- Intermediate shaft in the gearbox that rolls a robot's forearm.
- Positions along the shaft, from the elbow axis:
  - ball bearings 15 × 32 × 9 at 105–114 and 187–196
  - a driven wheel, bore 18, at 138–156, with a keyway for a 6 × 6 × 14 key
  - an output gear, module 1.5, 115 teeth, at 158–174, on an axis 99 mm away
- Peak torque 22 N m, from 150 N m at the output gear. Speed up to 406 rpm, reversing constantly.
- Play in this mesh shows directly at the tool, so tooth size must be predictable.
- Oil bath, three-shift duty.
- 2,000 a year.

The centre distance fixes the pinion: 2 × 99 / 1.5 − 115 = 17 teeth. It is too small to put on a separate hub, so shaft and teeth are one piece.

Peak tooth force is 22 N m / 12.75 mm = 1.7 kN. Over the mating gear's 16 mm width that bends the teeth with about 240 MPa. Nitrided 31CrMoV9 takes this, and barely grows in treatment. The teeth can stay as hobbed and the play stays predictable. Only the seats are ground.

The teeth are 19 mm long and overlap the output gear at both ends.

Everything behind the teeth steps down toward the rear: 18 mm for the wheel, 17.5, then 15 for the bearing. The wheel is pressed on from that end against the pinion's shoulder, with 0.04 mm interference and a key. In front, a 19 mm collar stops the other bearing.

The model, in CadQuery:

```python
"""J4 countershaft."""

import math
import cadquery as cq

LEAD = 0.5  # lead-in chamfer
PRESS = 0.04  # on the shaft's diameter: interference of keyed hubs
K5 = 0.01  # interference of a bearing's seat on the shaft
BACKLASH = 0.02
KEY = {18: (6, 2.5)}  # DIN 6885, shaft: width, height above the shaft


def polar(r, angle):
    return r * math.cos(math.radians(angle)), r * math.sin(math.radians(angle))


def tip(gear):
    module, teeth, start, end = gear
    return module * (teeth + 2)


J4_COUNTER = (1.5, 17, 156, 175)  # module, teeth, start, end
START = 105
OUTSIDE = [(15 + K5, 114), (17.5, 138), (18 + PRESS, 156), (tip(J4_COUNTER), 175), (19, 187), (15 + K5, 196)]


def stepped(start, steps):
    """(radius, z) corners along stepped diameters, each edge chamfered that stands more than 2 * LEAD proud."""
    corners, z = [], start
    for k, (d, end) in enumerate(steps):
        before, after = ((d - steps[j][0]) / 2 if 0 <= j < len(steps) else 9 for j in (k - 1, k + 1))
        r = d / 2
        corners += [(r - LEAD, z), (r, z + LEAD)] if before > 2 * LEAD else [(r, z)]
        corners += [(r, end - LEAD), (r - LEAD, end)] if after > 2 * LEAD else [(r, end)]
        z = end
    return corners


def half_tooth(module, teeth, r):
    """Half the angle, in degrees, of a 20 degree involute tooth at the radius r."""
    pressure, pitch_r = math.radians(20), module * teeth / 2
    there = math.acos(min(pitch_r * math.cos(pressure) / r, 1))
    thickness = module * (math.pi / 2 - BACKLASH)
    return math.degrees(thickness / 2 / pitch_r + math.tan(pressure) - pressure - math.tan(there) + there)


def tooth_gaps(gear):
    """What the hob takes out of a blank; one tooth points along x."""
    module, teeth, start, end = gear
    outer = tip(gear) / 2 + 0.05
    root = tip(gear) / 2 - 2.25 * module
    foot = module * teeth / 2 * math.cos(math.radians(20))
    middle = (foot + outer) / 2

    def at(r, side, tooth=0):
        return polar(r, 360 * tooth / teeth + side * half_tooth(module, teeth, r))

    gaps = cq.Workplane("XY", origin=(0, 0, start)).circle(outer + 1).moveTo(*at(root, -1))
    for k in range(teeth):
        if k:
            gaps = gaps.lineTo(*at(root, -1, k))
        gaps = (
            gaps.lineTo(*at(foot, -1, k))
            .threePointArc(at(middle, -1, k), at(outer, -1, k))
            .lineTo(*at(outer, 1, k))
            .threePointArc(at(middle, 1, k), at(foot, 1, k))
            .lineTo(*at(root, 1, k))
        )
    return gaps.close().extrude(end - start)


def key_seat(shaft, start, end):
    """The closed groove of a round-ended key, on the shaft's +x side."""
    width, height = KEY[shaft]
    return (
        cq.Workplane("YZ", origin=(shaft / 2 + height - width, 0, (start + end) / 2))
        .rect(width, end - start)
        .extrude(width)
        .edges("|X")
        .fillet(width / 2 - 0.01)
    )


result = (
    cq.Workplane("XZ")
    .polyline([(0, START), *stepped(START, OUTSIDE), (0, OUTSIDE[-1][1])])
    .close()
    .revolve(360, (0, 0), (0, 1))
    .cut(tooth_gaps(J4_COUNTER))
    .cut(key_seat(18, 140, 154))
)
```
